Beside a truck's mast stand an upright tube and a cable duct, both some 3 m tall. Three ties at different heights hold them to the mast rail, and you are designing the tie.

Measure outward from the rail's outer face. The duct, 72 mm wide, lies from 93 to 165 mm, and the tube, 60 mm wide, from 191 to 251 mm. Their cab-side faces lie in one plane, and the tie runs along that plane on the cab side, where it may be 30 mm deep and 125 mm high: the top tie goes between two plates of the mast that are 125 mm apart. Nothing may stand out beyond the tube.

Tube, duct and cables weigh little. The real load is a fitter who hangs on the tube: 1,000 N downward, taken by one tie alone. Indoor use. That makes 900 ties a year.

One flat plate reaches all three neighbours, so there is nothing to bend. It is S235, 6 mm thick, laser-cut to 251 × 108 mm and painted. The end butts against the rail, and the duct and tube lie against its face, all within easy reach of a weld.

The plate stands upright because the load hangs. The fitter's 1,000 N acts at the tube's middle, 221 mm out, and makes 221 N m at the rail. A section of 6 × 108 mm carries that at 19 MPa.

A window of 50 × 38 mm with 4 mm corners sits between 150 and 200 mm out, where the moment is already small. The outer end is flush with the tube. The same piece serves at all three heights.

CAD program (build123d, mm):

```python
"""Duct tie. x runs from the mast's middle: the rail's outer face is at x = -320, and outward is -x. y is up, and z runs from the duct and tube toward the cab."""

import math
from functools import cache
from build123d import *

SHELL_T = 6
MAST_HALF = 320
DUCT_X = (-571, -511, -485, -413)
DUCT_WINDOW = (-520, -470, 30, 68, 4)
Z = Vector(0, 0, 1)


def outline(corners, inset=0):
    """A face from corners (x, y) or (x, y, radius), counter-clockwise, drawn in by inset."""
    points, ends = [Vector(c[0], c[1]) for c in corners], []
    for k, corner in enumerate(corners):
        a, b = (points[k] - points[k - 1]).normalized(), (points[(k + 1) % len(points)] - points[k]).normalized()
        turn = math.atan2(a.cross(b).Z, a.dot(b))
        middle = (Z.cross(a) + Z.cross(b)).normalized()
        point = points[k] + middle * (inset / math.cos(turn / 2))
        r = corner[2] - inset * math.copysign(1, turn) if len(corner) > 2 else 0
        back = r * abs(math.tan(turn / 2))
        ends.append((point - a * back, point + middle * math.copysign(r / math.cos(turn / 2) - r, turn), point + b * back, r))
    edges = []
    for k, (start, middle, end, r) in enumerate(ends):
        edges += [Edge.make_line(ends[k - 1][2], start)] + ([Edge.make_three_point_arc(start, middle, end)] if r else [])
    return Face(Wire(edges))


def oblong(x0, x1, y0, y1, r=0, inset=0):
    return outline([(x, y, r) if r else (x, y) for x, y in ((x0, y0), (x1, y0), (x1, y1), (x0, y1))], inset)


@cache
def make_duct_tie():
    with BuildPart() as p:
        extrude(oblong(DUCT_X[0], -MAST_HALF, 2, 110) - oblong(*DUCT_WINDOW), SHELL_T)
    return p.part


result = make_duct_tie()
```
